The grinder's service hatch closes with a quarter-turn cam lock, and the cam needs something to pull against. Please design that piece.

Measure depths from the closed hatch's outer face and heights from the lock's axis. The machine's steel front skin is 2 mm thick and its rear face lies 4 mm deep. The skin's opening ends 42 mm above the axis. The cam is 16 mm wide and reaches 50 mm from the axis; it turns from level to upright, and its gripping face is then 20.1 mm deep. Someone tugging at the hatch handles can load the cam forward with 200 N. The place is dry apart from drips. We need 20 a year, and nothing may hang into the opening.

The cam's face is 20.1 mm deep and the skin ends at 4 mm, so the keeper is a block behind the skin, with 16.1 mm to stand in. A depth of 16 mm would leave 0.1 mm, which is too little for the paint. Both faces of the hatch, the skin's front and the keeper's rear are coated, and at 0.06 mm each that takes 0.24 mm, so the cam would foul such a keeper by 0.14 mm and not turn home. The keeper is therefore 15 mm deep, from 15 x 12 bar, and the painted cam clears it by almost 0.9 mm.

Its lower edge is flush with the opening, 42 mm above the axis. The cam overlaps it by 8 mm there, and a height of 12 mm takes that with 4 mm to spare. A length of 50 mm leaves 17 mm on each side of the upright cam, so it has support before it is fully turned.

A pull on the hatch squeezes the block against the skin: 200 N over about 117 mm² is under 2 MPa. The weld only has to keep it in place. Mild steel welds to the skin and is coated with it. The shape is a plain length sawn from flat bar, with no holes and nothing to machine.

The model, in build123d:

```python
"""Lock keeper. The origin is the middle of its lower front edge: on the skin's rear face, 4 mm behind the hatch's outer face, and 42 mm above the lock's axis. y runs backward, z up."""

import math
from build123d import *

SKIN = 2
RIGHT = (1, 0, 0)
BACK = (0, 1, 0)
UP = (0, 0, 1)
ADD, CUT = Mode.ADD, Mode.SUBTRACT
HERE = Location()
LOCK_GRIP = 20
PAINT_ROOM = 1  # four coats lie between the lock's seat and the cam's face


def block(x0, x1, y0, y1, z0, z1, mode=ADD, r=0, along="z"):
    """A block or pocket between two corners, its edges along one axis rounded by r."""
    (x0, x1), (y0, y1), (z0, z1) = sorted((x0, x1)), sorted((y0, y1)), sorted((z0, z1))
    if r:
        u0, u1, v0, v1, w0, w1 = {"z": (x0, x1, y0, y1, z0, z1), "y": (x0, x1, z0, z1, y0, y1), "x": (y0, y1, z0, z1, x0, x1)}[along]
        return prism([(u0, v0, r), (u1, v0, r), (u1, v1, r), (u0, v1, r)], along, w0, w1, mode)
    with Locations((x0, y0, z0)):
        Box(x1 - x0, y1 - y0, z1 - z0, align=Align.MIN, mode=mode)


def outline(points):
    """A face through corners (u, v) or (u, v, radius)."""
    with BuildSketch(mode=Mode.PRIVATE) as sketch:
        with BuildLine():
            Polyline(*[p[:2] for p in points], close=True)
        make_face()
        for radius in sorted({p[2] for p in points if len(p) > 2}):
            corners = [p[:2] for p in points if p[2:] == (radius,)]
            fillet([v for v in sketch.vertices() if any(math.dist((v.X, v.Y), c) < 1e-4 for c in corners)], radius)
    return sketch.sketch


def prism(points, along, start, end, mode=ADD):
    """Extrudes an outline: along z its corners are (x, y), along y (x, z), along x (y, z)."""
    plane, way = {"z": (Plane.XY.offset(start), UP), "y": (Plane.XZ.offset(-start), BACK), "x": (Plane.YZ.offset(start), RIGHT)}[along]
    extrude(plane * outline(points), amount=end - start, dir=way, mode=mode)


def holes(*patterns, at=HERE):
    """Drills the piece for these screws; at: where it, or each of its copies, stands."""
    box = Compound(solids()).bounding_box(optimal=False)
    for pattern in patterns:
        drill = Solid.revolve(Face(Wire.make_polygon([(d / 2, 0, z) for d, z in pattern.section()])), 360, Axis.Z)
        add([drill.moved(seat) for seat in pattern.within(at, box)], mode=CUT)


def flat_piece(box, *patterns, at=HERE, r=0, along="z"):
    """A plate or bar, drilled for its screws."""
    with BuildPart() as piece:
        block(*box, r=r, along=along)
        holes(*patterns, at=at)
    return piece.part


result = flat_piece((-25, 25, 0, LOCK_GRIP - 2 * SKIN - PAINT_ROOM, 0, 12))
```
